- A flat copper terminal leaves a plastic housing through an open-topped channel in its end wall. This part shuts the gap under and beside the copper, and anchors it.
- Heights are from the channel's floor. Channel: 19.4 mm wide. Copper: 19 wide, from 0.4 to 2.9 high; its height varies a little with the scatter of its bends.
- The end wall is about 5.5 mm thick. Half way through it, an upright groove about 2.3 mm wide cuts 1.5 mm into each side of the channel. A cover's tongue is sealed in above the copper later.
- Inside stands silicone gel, to about 10 mm above the floor, liquid when poured.
- The terminal's final height is settled only when the stack at its inner end is clamped.
- Up to 500 A mean warms the copper. 10,000 a year.

The copper finds its height late, and a moulded gasket would fit only one height. A paste fits them all: epoxy is laid in the open channel, the copper is set into it, and it cures once the stack is clamped. Epoxy also sets hard enough to anchor the terminal, which a soft sealant would not.

The bed is 0.4 mm thick under the copper and 0.2 mm at each side, and comes up flush with the copper's top. That leaves a level surface for the joint with the cover's tongue.

Along the terminal it is 4 mm long, centred on the grooves, so it stays within the 5.5 mm wall. It fills the foot of both grooves too, and these two ears key it against being pulled out lengthwise.

CAD program (FreeCAD, mm):

```python
"""Terminal seal. The channel's floor is at Z = LEDGE_Z, 29.1 above the origin; the terminal runs out toward -X."""

import math

import FreeCAD as App
import Part
from FreeCAD import Vector

WIDTH = 50
COPPER_T, BEND_R = 2.5, 2
PAD_Z, PAD_W = 32, 19
LINK_RISER_X = -42
BED = 0.4
DRAFT = 0.5
WALL = 2
NOSE_X = -69.5
RIM_Z = 45.5
CHANNEL_W = 19.4
COVER_X = -48
TONGUE_W = 22
TONGUE_GAP = 0.3
LEDGE_Z = PAD_Z - COPPER_T - BED
TONGUE_X = COVER_X + TONGUE_GAP + WALL / 2


def rectangle(x_min, x_max, width, z, offset=0):
    x0, x1, y = x_min - offset, x_max + offset, width / 2 + offset
    return Part.makePolygon([
        Vector(x0, -y, z),
        Vector(x1, -y, z),
        Vector(x1, y, z),
        Vector(x0, y, z),
        Vector(x0, -y, z),
    ])


def make_channel():
    """The open-topped channel, through the end wall and on beyond both its faces."""
    spread = (RIM_Z - LEDGE_Z) * math.tan(math.radians(DRAFT))
    channel = Part.makeLoft([
        rectangle(NOSE_X, LINK_RISER_X, CHANNEL_W, LEDGE_Z),
        rectangle(NOSE_X, LINK_RISER_X, CHANNEL_W, RIM_Z, spread),
    ], True, True)

    # The grooves in the end wall for the cover's tongue, with its gap
    x_min = TONGUE_X - WALL / 2 - TONGUE_GAP
    x_max = TONGUE_X + WALL / 2 + TONGUE_GAP
    width = TONGUE_W + 2 * TONGUE_GAP
    grooves = Part.makeLoft([
        rectangle(x_min, x_max, width, LEDGE_Z, -spread),
        rectangle(x_min, x_max, width, RIM_Z),
    ], True, True)
    return channel.fuse(grooves).removeSplitter()


# The flat part of the copper terminal
pad = Part.makeBox(LINK_RISER_X - BEND_R - NOSE_X, PAD_W, COPPER_T,
                   Vector(NOSE_X, -PAD_W / 2, PAD_Z - COPPER_T))

# A bed of epoxy is laid in the open channel and the copper is set into it, which seals and anchors the terminal
bed = Part.makeBox(2 * WALL, WIDTH, PAD_Z - LEDGE_Z,
                   Vector(TONGUE_X - WALL, -WIDTH / 2, LEDGE_Z))
seal = make_channel().common(bed).cut(pad).removeSplitter()

result = seal
Part.show(result)
```
